- Fixed journal that supports the free end of a rotating crank.
- Datum: outer face of a 3 mm steel wall, on the crank's axis; distances inward, mm.
- Wall: a 13.5 hole on the axis and two M4 threads, 14 to either side.
- Bearing in the crank: 6800, bore 10, 5 wide, inner ring 12.9 outside; its near face is 14.7 from the datum.
- The crank's other end runs in a gearbox on the opposite wall, so the true axis may lie up to 0.5 off the hole's centre.
- Radial load from the bearing: 240 N, in changing directions.
- Fitted from outside, after the crank is in place.
- Quantity: 3,000 a year.

The journal has to follow the crank's axis, not the wall's hole. So the shank is 12.5 mm in a 13.5 mm opening, and the flange has 5 mm holes for M4 screws. The part finds its place in the bearing first and is then clamped; friction under the 38 mm flange holds it.

The load acts 17.2 mm from the flange. 240 N there bends the 12.5 mm shank with 4.1 N m, or about 21 MPa, which is low for C45.

The shank ends in a shoulder at 14.7 mm. At 12.5 mm it meets only the bearing's inner ring. The 10 mm journal beyond is 5.5 mm long with a chamfer to lead it in. Journal, shank and flange seat are turned in one chucking, which keeps them square to each other.

The part in OpenSCAD (millimetres):

```openscad
// Crank trunnion.

$fn = 96;
eps = 0.01;

LEAD_IN = 0.5;
ARM_YS = [60, 128];
ARM_T = 10;
ARM_SPAN = ARM_YS[1] - ARM_YS[0] + ARM_T;
FORK_CHEEK = 6;
FORK_W = 13.6;
OUTBOARD_BORE = 10;
OUTBOARD_W = 5;
// it carries the bearing in the crank
TRUNNION_D = 12.5;
TRUNNION_FLANGE_D = 38;
TRUNNION_FLANGE = 4;
TRUNNION_PITCH = 28;
TRUNNION_FLOAT = 0.5;
BUSH_FLANGE = 1;
END_PLAY = 0.5;
FRAME_W = ARM_SPAN - 2 * (ARM_T + BUSH_FLANGE + END_PLAY);
TRUNNION_SCREWS = [[TRUNNION_PITCH / 2, 0], [-TRUNNION_PITCH / 2, 0]];
TRUNNION_L = (FRAME_W - FORK_W) / 2 - FORK_CHEEK;

module trunnion() {
    top = TRUNNION_L + OUTBOARD_W + LEAD_IN;

    difference() {
        rotate_extrude()
            polygon([
                [0, -TRUNNION_FLANGE],
                [TRUNNION_FLANGE_D / 2, -TRUNNION_FLANGE],
                [TRUNNION_FLANGE_D / 2, 0],
                [TRUNNION_D / 2, 0],
                [TRUNNION_D / 2, TRUNNION_L],
                [OUTBOARD_BORE / 2, TRUNNION_L],
                [OUTBOARD_BORE / 2, top - LEAD_IN],
                [OUTBOARD_BORE / 2 - LEAD_IN, top],
                [0, top]
            ]);

        for (p = TRUNNION_SCREWS)
            translate([p[0], p[1], -TRUNNION_FLANGE - eps])
                cylinder(r = 2 + TRUNNION_FLOAT, h = TRUNNION_FLANGE + 2 * eps);
    }
}

trunnion();
```
